- Function: rises 45 mm out of a tug's lid and tows a trolley.
- Datum: top of the lifting plate that moves the pin, in the raised position. The plate is 4.76 mm thick, up to 5.0 as rolled, with a 22.1 mm hole, and must be held from both sides by the pin and a 22 x 1.2 circlip.
- Bronze bush, 25 mm bore: from 2 to 61 mm above the datum.
- Trolley buffers press at 103 mm with up to 1,300 N. The pin's top also rubs along a steel ramp at each coupling.
- A 15 mm spring on an 11 mm rod pushes up from below, inside the pin. Its upper end bears 56 mm above the datum.
- When lowered, the pin must still fill a wiper whose lip ends 115 mm above the plate, and stay under a hitch 130 mm above it.
- Floor dust; many couplings a day.

The pin slides in bronze, rubs on steel and bends, so it needs a hard skin on a tough core. I turn it from C45, induction harden and grind the shank, and hard chrome it to just under 25 mm.

The load acts 42 mm above the bush, which gives 55 N m and 36 MPa in solid section. The 16.5 mm spring bore is therefore stopped 5 mm below the bush's mouth, 65 mm from the lower end.

The top stands 117 mm above the plate. With a 2 mm chamfer, the full diameter reaches 115 mm, so the lowered pin still closes the wiper and passes 13 mm under the hitch.

At the bottom a 22 mm neck, 9 mm long, leaves a shoulder that rests on the lifting plate. The circlip's groove allows 4.96 mm between shoulder and groove, and its own width exceeds the clip's by 0.1 mm, so a plate rolled to 5.0 still fits.

CAD program (FreeCAD, mm):

```python
"""Tow pin."""

import FreeCAD as App
import Part
from FreeCAD import Vector

PLATE_T = 4.76
TOP_Z = 277
PIN_D = 25
PIN_STROKE = 45
PIN_TOP, PIN_CHAMFER = TOP_Z + 4 + PIN_STROKE, 2  # lowered, it still fills its wiper
LIFT_Z = 209  # top of the lifting plate, pin raised
PIN_NECK_D, PIN_NECK_L, PIN_GROOVE = 22, 9, (21, 1.3)  # DIN 471 22 x 1.2
PIN_GROOVE_PLAY = 0.2  # room for a lifting plate that is rolled thick
PIN_GROOVE_Z = PIN_NECK_L - PLATE_T - PIN_GROOVE_PLAY
PIN_SHANK_D, PIN_BORE, PIN_BORE_L = PIN_D - 0.03, 16.5, 65  # the shank before its chrome


def tow_pin_profile(stock=0):
    """z = 0 is the lower end; stock is what grinding takes off the shank."""
    r, neck, root, bore = PIN_SHANK_D / 2 + stock, PIN_NECK_D / 2, PIN_GROOVE[0] / 2, PIN_BORE / 2
    top, groove = PIN_TOP - LIFT_Z + PIN_NECK_L, PIN_GROOVE_Z
    return [(bore + 0.5, 0), (neck - 0.5, 0), (neck, 0.5), (neck, groove - PIN_GROOVE[1]), (root, groove - PIN_GROOVE[1]), (root, groove), (neck, groove), (neck, PIN_NECK_L),
            (r, PIN_NECK_L), (r, top - PIN_CHAMFER - stock), (r - PIN_CHAMFER - stock, top), (0, top), (0, PIN_BORE_L), (bore, PIN_BORE_L), (bore, 0.5)]


profile = tow_pin_profile()

points = [Vector(x, 0, z) for x, z in profile]
face = Part.Face(Part.makePolygon(points + points[:1]))
piece = face.revolve(Vector(0, 0, 0), Vector(0, 0, 1), 360)

result = piece
Part.show(result)
```
